The left wing of a foam drone has a pocket in its underside at the root, in which two carbon struts and two nylon catches are glued. Design the piece that closes it and holds them from below.

x runs out from the aircraft's centre line, y aft from the nose, depth down from the wing plane, which is the pocket's ceiling.
- Pocket: y 180 to 260; outer edge from x = 92 at the front to x = 211 at the rear; corner radius 4. It is open at the root, where the wing ends at x = 73 to 80.
- Wing's underside: 6 to 10 mm deep here, shallowest at the rear of the root.
- Struts: 5.8 mm round, centred on the wing plane, at y = 189 and 250, right across.
- Catches: 14 mm wide, 3 mm thick, top on the wing plane, at y = 206 and 233, ending at x = 104 with a small gate mark.

A catch pulls toward the root with up to 20 N. Foamed walls need 3 mm. 1,500 a year.

Everything here is glued, so the aim is an even film of adhesive on faces that can be primed in sight. The cover is moulded from the wing's own polypropylene bead foam; it adds little weight and flexes with the wing.

All its seats are open on top. Half-round grooves of 3 mm radius take the lower halves of the struts, and flat beds 3.1 mm deep take the catches. That leaves 0.1 mm of glue under and beside each, the same as round the cover's edge. At the end of each bed a relief 4 mm wide clears the gate mark, which would otherwise hold the catch off its seat.

A catch lies on some 300 mm² of bed, so even if the cover took all 20 N, the bond would see only 0.07 MPa.

The underside carries on the wing's surface. Its thinnest place is under the rear strut at the root, where a little over 3 mm of foam remains, just enough to mould.

The part in CadQuery (millimetres):

```python
"""Left strut cover, in its place on the aircraft: z runs up, and the wing plane lies at z = 33."""

import math
import cadquery as cq

WING_Z = 33  # the wing plane, where the body's shells and the foam moulds part
GATE_ROOM = (4, 0.7)  # width and depth of the relief in the foam that clears the vestige of a moulding's gate
EDGE_AT, EDGE_SWEEP = (92, 96), 32
HINGE_AT = (70, 288)
HINGE_SWEEP = 25
ELEVON_CHORD = 66
ROOT_X, TIP_X = 66, 452
ROOT_THICK, TIP_THICK, HINGE_THICK, EDGE_THICK = (13, 11), (9.5, 8), (5.5, 4.5), 1.5  # above and below the wing plane
FLARE_X, FLARE_AHEAD, FLARE_THICK = (80, 165), 4, 1
SEAM_ALONG, SEAM_BACK, SEAM_GAP = 4, 30, 0.2  # the root seam leaves the leading edge square to it
SEAM = [(74, 142), (73, 180), (77, 225), (80, 256), (79, 273), (75, 287)]
STRUTS = [(189, 130), (250, 220)]  # y, outer end
STRUT_D = 5.8
SPAR_SWEEP = 34
SPAR_X = 120  # where the wing's swept spar, in its own groove ahead of the pocket, crosses the front strut
STRUT_COVER_Y, STRUT_COVER_BACK, STRUT_COVER_R = (180, 260), 8, 4  # its front and rear edge, and its distance behind the spar's axis
GLUE_LINE = 0.1  # round struts, spar, catches and strut cover
CLIP_Y, CLIP_X, CLIP_T = (206, 233), 56, 3
CATCH_HALF, CATCH_PLATE = 7, (24, 48)


def sin(a):
    return math.sin(math.radians(a))


def cos(a):
    return math.cos(math.radians(a))


def tan(a):
    return math.tan(math.radians(a))


EDGE = cq.Location(cq.Vector(*EDGE_AT, WING_Z), cq.Vector(0, 0, 1), EDGE_SWEEP)


def spot(place, x, y, z=0):
    return (place * cq.Location(cq.Vector(x, y, z))).toTuple()[0]


def ease(u):
    u = min(max(u, 0), 1)
    return u * u * (3 - 2 * u)


def bulge(u, fullness):
    return (1 - (1 - min(max(u, 0), 1)) ** fullness) ** (1 / fullness)


def aerofoil(nose, tail, top, bottom, place, wrap, count=16):
    """One curve from the upper trailing edge round the nose to the lower; its points crowd at the nose."""
    ys = [nose + (tail - nose) * (1 - cos(wrap * k / count)) / (1 - cos(wrap)) for k in range(1, count + 1)]
    points = [place(y, top(y)) for y in ys[::-1]] + [place(nose, 0)] + [place(y, -bottom(y)) for y in ys]
    curve = cq.Edge.makeSpline(points, parameters=list(range(len(points))))
    return cq.Wire.assembleEdges([curve, cq.Edge.makeLine(points[-1], points[0])])


def edge_y(x):
    return EDGE_AT[1] + (x - EDGE_AT[0]) * tan(EDGE_SWEEP)


def hinge_y(x):
    return HINGE_AT[1] + (x - HINGE_AT[0]) * tan(HINGE_SWEEP)


def wing_section(x, nose, tail, thick, at_hinge, edge, crest):
    """An aerofoil square to the wing's spine, thickest at crest of its chord."""
    peak = nose + crest * (tail - nose)
    hinge = max(1 - ELEVON_CHORD / (tail - peak), 0.5)

    def side(full, there):
        power = math.log((full - there) / (full - edge)) / math.log(hinge)
        return lambda y: full * bulge((y - nose) / (peak - nose), 2.1) if y < peak else full - (full - edge) * ((y - peak) / (tail - peak)) ** power

    return aerofoil(nose, tail, *map(side, thick, at_hinge), lambda y, n: cq.Vector(x, y, WING_Z + n), 120)


def wing_panel():
    """Panel of the left wing."""
    panel, stations = [], 14
    for k in range(stations + 1):
        x = ROOT_X + (TIP_X - ROOT_X) * k / stations
        flare = 1 - ease((x - FLARE_X[0]) / (FLARE_X[1] - FLARE_X[0]))
        thick = [a + (b - a) * k / stations + FLARE_THICK * flare for a, b in zip(ROOT_THICK, TIP_THICK)]
        panel.append(wing_section(x, edge_y(x) - FLARE_AHEAD * flare, hinge_y(x) + ELEVON_CHORD, thick, HINGE_THICK, EDGE_THICK, 0.28 - 0.11 * flare))
    return cq.Workplane(obj=cq.Solid.makeLoft(panel))


def outboard(gap=0):
    """All that lies outboard of the left root seam."""
    ahead, back = spot(EDGE, SEAM_ALONG, -20)[:2], spot(EDGE, SEAM_ALONG, SEAM_BACK)[:2]
    return (
        cq.Workplane("XY", origin=(gap, 0, -10))
        .moveTo(*back)
        .spline(SEAM, includeCurrent=True)
        .lineTo(SEAM[-1][0], 600)
        .lineTo(520, 600)
        .lineTo(520, ahead[1])
        .lineTo(*ahead)
        .close()
        .extrude(120)
    )


def strut_cover_blank():
    """The filling of the pocket under struts and catches, up to the wing plane"""
    behind = [(SPAR_X + (y - STRUTS[0][0]) / tan(SPAR_SWEEP) - STRUT_COVER_BACK / sin(SPAR_SWEEP), y) for y in STRUT_COVER_Y]
    return (
        cq.Workplane("XY", origin=(0, 0, WING_Z - 15))
        .polyline([*behind, *[(ROOT_X - 6, y) for y in STRUT_COVER_Y[::-1]]])
        .close()
        .offset2D(-GLUE_LINE, "intersection")
        .extrude(15)
        .edges("|Z")
        .fillet(STRUT_COVER_R - GLUE_LINE)
        .intersect(outboard(SEAM_GAP))
        .intersect(wing_panel())
    )


def make_left_strut_cover():
    """Half rounds for the struts, and flat beds for the catches with a relief at each gate"""
    cover = strut_cover_blank()
    for y, end in STRUTS:
        cover = cover.cut(
            cq.Workplane("YZ", origin=(ROOT_X, y, WING_Z))
            .circle(STRUT_D / 2 + GLUE_LINE)
            .extrude(end - ROOT_X)
        )

    wide, deep = GATE_ROOM
    plate_end = CLIP_X + CATCH_PLATE[1]
    for y in CLIP_Y:
        bed = cq.Workplane("XY", origin=(ROOT_X, y, WING_Z - CLIP_T - GLUE_LINE)).box(
            plate_end + GLUE_LINE - ROOT_X, 2 * (CATCH_HALF + GLUE_LINE), CLIP_T + GLUE_LINE + 1, centered=(False, True, False)
        )
        gate = cq.Workplane("XY", origin=(plate_end, y, WING_Z - CLIP_T - GLUE_LINE)).box(
            2 * deep, wide, CLIP_T + 1, centered=(True, True, False)
        )
        cover = cover.cut(bed).cut(gate)
    return cover


result = make_left_strut_cover()
```
